Six electronic modules, 0.95 kg in all, ride in a plastic box on a survey robot. They need a mount that also fastens the box to the frame. Positions are x, y in mm from the middle of the box's floor.

- Inside, the floor is 257 x 157 mm and only 2 mm thick.
- M5 screws pass down through mount and floor into the frame at (-44, 55), (-44, -55) and (104, 0).
- Module lugs, 3.5 mm thick, take M4 screws from above: x -25.5 and 85.5 at y -32, 26 and 58; x -114.5 and -61.5 at y -50 and -8; x -117.5 and -58.5 at y 42.
- There is no access from below once the mount is in.
- Bumps reach 5 g.
- Five a year.

With no access from below, the M4 threads must be in the mount itself. A flat 5 mm plate of 5052-H32 gives each screw six turns of thread, and an M4 x 8 through a 3.5 mm lug ends 0.5 mm short of the floor.

The plate measures 250 x 144 mm, so it drops in with a few millimetres all round. It spreads the three M5 heads' clamping over the thin plastic floor. At 5 g the modules pull with only 47 N.

Strength is therefore not the limit, and I cut windows under the modules: two of 94 x 62 mm and two of 32 x 30 mm. They take out 13,400 mm², about 180 g. A 6 mm web stays between the large ones, and every lug keeps solid metal. The outline is laser-cut; the twelve threads are drilled and tapped in a jig.

The part in CadQuery (millimetres):

```python
"""Power chassis."""

import cadquery as cq

SIDES = (-1, 1)  # right, left
CLEAR = {3: 3.4, 4: 4.5, 5: 5.5, 6: 6.6}
X_REAR = 32
BOX_X = 76
POWER_CHASSIS = (250, 144)
CHASSIS_T = 5
CHASSIS_CORNER = 10
CHASSIS_WINDOW, SMALL_WINDOW = (94, 62), (32, 30)
# boxed electronics on two screw lugs: at, size
POWER_MODULES = {"Wheel driver": ((30, -32), (100, 76, 32)), "X stepper driver": ((30, 26), (100, 24, 66)),
                 "Y stepper driver": ((30, 58), (100, 24, 66)), "Stop relay": ((-88, -50), (42, 28, 60)),
                 "Contactor": ((-88, -8), (42, 42, 46)), "Fuse box": ((-88, 42), (48, 44, 26))}
LUG_L = 11


def grid(dx, dy, x=0, y=0):
    return [(x + i * dx / 2, y + j * dy / 2) for i in (SIDES if dx else (0,)) for j in (SIDES if dy else (0,))]


BOX_SCREWS = grid(0, 110, x=X_REAR - BOX_X) + [(104, 0)]


def lug_screws(module):
    at, size = module
    return grid(size[0] + LUG_L, 0, *at)


def chassis_taps(modules):
    return [point for module in modules.values() for point in lug_screws(module)]


def window_blocks(points, size, radius):
    return cq.Workplane("XY").pushPoints(points).rect(*size).extrude(CHASSIS_T).edges("|Z").fillet(radius)


def chassis(size, taps, windows, small_windows):
    return (
        cq.Workplane("XY")
        .rect(*size)
        .extrude(CHASSIS_T)
        .edges("|Z")
        .chamfer(CHASSIS_CORNER)
        .cut(window_blocks(windows, CHASSIS_WINDOW, 8))
        .cut(window_blocks(small_windows, SMALL_WINDOW, 5))
        .faces(">Z")
        .workplane(origin=(0, 0, CHASSIS_T))
        .pushPoints(taps)
        .hole(4)
        .faces(">Z")
        .workplane(origin=(0, 0, CHASSIS_T))
        .pushPoints(BOX_SCREWS)
        .hole(CLEAR[5])
    )


windows = grid(0, CHASSIS_WINDOW[1] + 6, x=POWER_MODULES["Wheel driver"][0][0])

result = chassis(POWER_CHASSIS, chassis_taps(POWER_MODULES), windows, [POWER_MODULES[name][0] for name in ("Contactor", "Fuse box")])
```
